In our freezer rack, the top right cell stops its box at the right rear only. Please add a second stop at the left rear, to catch the box if it is pushed in askew. One per rack, 1,000 a year.

Datum: the right face of the wall to the left of that cell, and the underside of the cell's shelf. The wall has a rear flange running 14 mm to the left of that face, flat except for a 1.6 mm outside radius at the fold. The flange runs well above and below the shelf. The rack's rearmost plane lies 0.8 mm behind the flange's back face, and nothing may pass it, because the next rack slides there.

The box's left side stands 0.6 to 2.5 mm right of the datum face. A hand pushes it with about 5 N. The cell's rear should stay mostly open for air. Temperatures run from -86 °C to 121 °C in steam.

Only 0.8 mm is free behind the wall's flange, so the stop is a flat strip of 0.8 mm sheet lying on the flange's back face. I choose 304 stainless for the cold and the steam. It is laser cut and needs no fold.

The strip is 24 mm wide: 14 mm laps the flange and 10 mm reaches into the cell. That overlaps the box by 7.5 mm at worst and leaves the rest of the rear open.

A height of 25 mm gives room for two spot welds, one above the other, so the strip cannot turn. The box pushes the strip away from the flange, so the welds hold it, 8 mm left of the datum face. If 5 N acts at the very tip, 18 mm from them, and only 4 mm of strip at each weld bends, the section modulus is 8 x 0.8² / 6 = 0.853 mm³ and the bending stress is 5 x 18 / 0.853 = 106 MPa, about half the yield stress of 304 (205 MPa). Levered about the strip's left edge, the two welds together are pulled with 5 x 24 / 6 = 20 N, which is little for spot welds.

The corners are rounded to 2 mm, since fingers reach in here to push a box out. Laser cutting alone would leave the edges sharp to those fingers, so they are broken by 0.2 mm all round, front and rear, before the strip is welded on.

CAD program (build123d, mm):

```python
"""Tab. Flat strip. The origin is the middle of its front face: 2 left of the datum face, 12.5 above the shelf's underside."""

from build123d import *

SHEET = 0.8  # thickness
CORNER = 2  # corner radius
EDGE_BREAK = 0.2  # ground off the cut edges, front and rear, before welding
STOP = 14  # rear flange that stops the boxes
TAB_REACH = 10  # into the cell
TAB_WIDTH = STOP + TAB_REACH
TAB_HEIGHT = 25  # it laps the back of a box stop

with BuildPart() as tab:
    with BuildSketch(Plane.XZ):
        RectangleRounded(TAB_WIDTH, TAB_HEIGHT, CORNER)
    extrude(amount=-SHEET)
    chamfer(tab.faces().filter_by(Axis.Y).edges(), EDGE_BREAK)

result = tab.part
```
